- Rear half of a tilting camera head on a small quadcopter; 200,000 a year.
- Datum: tilt axis along x; y aft, z up; mm. The front half meets it at y = 0.
- Front half: 20.8 wide, z -10.5 to 10.9, corner radius 1.8. Screw bosses at (x, z) = (6.4, 7.3) and (-6.4, -7.3) for 1.7 x 5 screws with 3.2 heads, driven from behind. Four tongues reach 1.4 past the seam, with outer faces at x ±9.35, z 9.85 and z -9.45.
- Servo inside: x -5 to 9, y -4 to 12, z ±4; a 5 mm collar on the axis to x 12.2. Its lead leaves along the axis at -x. It is glued to this half.
- Bearing seats: diameter 7.2, inner faces at x ±10.85, outer ends at ±12.
- Motion: front swings 90 degrees down; servo stall 15 mN·m.
- Fixed edges at (y, z) = (9.2, 14) and (12.6, -8); posts from y 15.5.

This half must hold the servo, complete the bearings and swing past fixed edges. It is an ABS moulding with 1 mm walls, parted at the seam. Because the seam lies on the tilt axis, each 7 mm trunnion is split lengthwise and needs no slide. A 5.2 mm bore passes the servo's collar on one side and its lead on the other.

The back ends at about y 13.2, just behind the servo. Its upper and lower corners are cut away; the upper one swings at a radius of about 15.6 mm, and the fixed edge above lies at 16.8 mm.

Two ribs above the servo and one below wedge it as it goes in, by 0.03 mm a side at the deep end. Moulding tolerance can use that up, so it is the glue that holds the servo. Another rib stands 0.1 to 0.2 mm off its end. The lower screw well has no rib, since one there would miss the servo by 0.8 to 0.9 mm. The screws sit in deep wells with only 1 mm of plastic under their heads, which leaves 4 mm of thread for the front half. A plain round well would stand only 0.25 mm off the side wall at the seam, and this slit would close about 8 mm down: the mould's core would need a knife edge there, which would soon break. So the slit and the corner behind it are filled with plastic, from z 5 upward at the upper well and from z -5 downward at the lower one. These two corners are up to 2.8 mm thick and may show sink marks. The plain inner walls at the other two corners receive the tongues.

The part in CadQuery (millimetres):

```python
"""Head rear."""

import math
import cadquery as cq

WALL = 0.9
SKIN = 1.0  # wall of the head
RIB_DRAFT = 0.6
SIDES = (1, -1)
SLOT_X = 10.8  # half the width of the gap in which the head swings
HEAD_X, HEAD_TOP, HEAD_BOTTOM = 10.4, 10.9, -10.5
HEAD_BACK = 13.2
CLEAR_D = 1.9
HEAD_ROOM = 3.7
HEAD_SCREWS = [(s * 6.4, s * 7.3) for s in SIDES]  # x, z
TRUNNION_D, TRUNNION_BORE, TRUNNION_X = 7, 5.2, 12.2
SEAT_W = 10
SERVO_X, SERVO_Y, SERVO_W = (-5, 9), (-4, 12), 8
CRUSH = 0.03


def slope(degrees):
    return math.tan(math.radians(degrees))


def block(x0, x1, z0, z1, y0, y1, draft=0.0):
    """A block that has these sizes at y0 and narrows toward y1."""
    height, width = abs(z1 - z0), abs(x1 - x0)
    narrowing = 2 * (y1 - y0) * slope(draft)
    return (
        cq.Workplane("ZX", origin=((x0 + x1) / 2, y0, (z0 + z1) / 2))
        .rect(height, width)
        .workplane(offset=y1 - y0)
        .rect(height - narrowing, width - narrowing)
        .loft(ruled=True)
    )


def post(x, z, d, y0, y1, draft=0.0):
    """A round post that is d across at y0 and narrows toward y1."""
    height = y1 - y0
    end = d / 2 - height * slope(draft)
    return cq.Workplane(obj=cq.Solid.makeCone(d / 2, end, height, cq.Vector(x, y0, z), cq.Vector(0, 1, 0)))


def screw_well(x, z):
    """The counterbore from the back up to a screw's seat, and the clear hole beyond it."""
    clear = cq.Workplane("ZX", origin=(x, -0.1, z)).circle(CLEAR_D / 2).extrude(SKIN + 0.2)
    return post(x, z, HEAD_ROOM, SKIN, HEAD_BACK + 1, -RIB_DRAFT).union(clear)


def head_box(y, wall=0.0):
    """The head's section, drawn from the seam at its pivot to y."""
    section = (
        cq.Sketch()
        .rect(HEAD_TOP - HEAD_BOTTOM - 2 * wall, 2 * (HEAD_X - wall))
        .vertices()
        .fillet(1.8 - wall)
    )
    return (
        cq.Workplane("ZX", origin=(0, 0, (HEAD_TOP + HEAD_BOTTOM) / 2))
        .placeSketch(section)
        .extrude(y, taper=1.2)
    )


def trunnions():
    """The halves of both trunnions and their thrust collars that lie on this side of the seam."""
    start = HEAD_X - 0.8
    collar = cq.Workplane("YZ", origin=(start, 0, 0)).circle((SEAT_W - 0.8) / 2).extrude(SLOT_X - 0.15 - start)
    return (
        cq.Workplane("YZ", origin=(start, 0, 0))
        .circle(TRUNNION_D / 2)
        .extrude(TRUNNION_X - start)
        .faces(">X")
        .chamfer(0.3)
        .union(collar)
        .intersect(cq.Workplane().box(40, 10, 20, centered=(True, False, True)))
    )


def head_rump(wall=0.0):
    """The head's back from the side, cut away so that it swings clear of the fixed edges above and below."""
    profile = (
        cq.Workplane("YZ", origin=(-15, 0, 0))
        .polyline([(-3, -12.5), (3, -12.5), (HEAD_BACK + 0.1, -5.2), (HEAD_BACK - 0.1, 6.5), (10.4, 12.5), (-3, 12.5)])
        .close()
    )
    if wall:
        profile = profile.offset2D(-wall)
    return (
        profile.extrude(30)
        .edges("|X")
        .edges(cq.selectors.BoxSelector((-1, 11, -8), (1, 14, 8)))
        .fillet(2.5 - wall)
    )


def make_head_room():
    """The hollow of the head, less the posts and ribs that stand in it."""
    end = HEAD_BACK + 1
    room = head_box(end, SKIN).intersect(head_rump(SKIN))
    for x, z in HEAD_SCREWS:
        room = room.cut(post(x, z, HEAD_ROOM + 2 * WALL, 0, end, -RIB_DRAFT))
    for s in SIDES:  # fills the slit between well and side wall, and the corner behind it
        room = room.cut(block(s * 6.4, s * 11, s * 5, s * 11, 0, end, -RIB_DRAFT))
    grip = SERVO_W / 2 - CRUSH + (SERVO_Y[1] - 4) * slope(RIB_DRAFT)  # their draft wedges the servo
    ribs = [(x - 0.5, x + 0.5, s * grip, s * 11) for s, x in ((-1, 0.5), (1, -0.5), (1, 6.4))]  # one below, two above
    ribs += [(SERVO_X[0] - 1.2, SERVO_X[0] - 0.2, 2.2, 11)]
    for rib in ribs:  # the servo's pocket
        room = room.cut(block(*rib, 4, end, -RIB_DRAFT))
    return room


def make_head_rear():
    trunnion = trunnions()
    rear = (
        head_box(HEAD_BACK + 1)
        .intersect(head_rump())
        .union(trunnion)
        .union(trunnion.mirror("YZ"))
        .cut(make_head_room())
        .cut(cq.Workplane("YZ").circle(TRUNNION_BORE / 2).extrude(TRUNNION_X + 1, both=True))
    )
    for x, z in HEAD_SCREWS:
        rear = rear.cut(screw_well(x, z))
    return rear


result = make_head_rear()
```
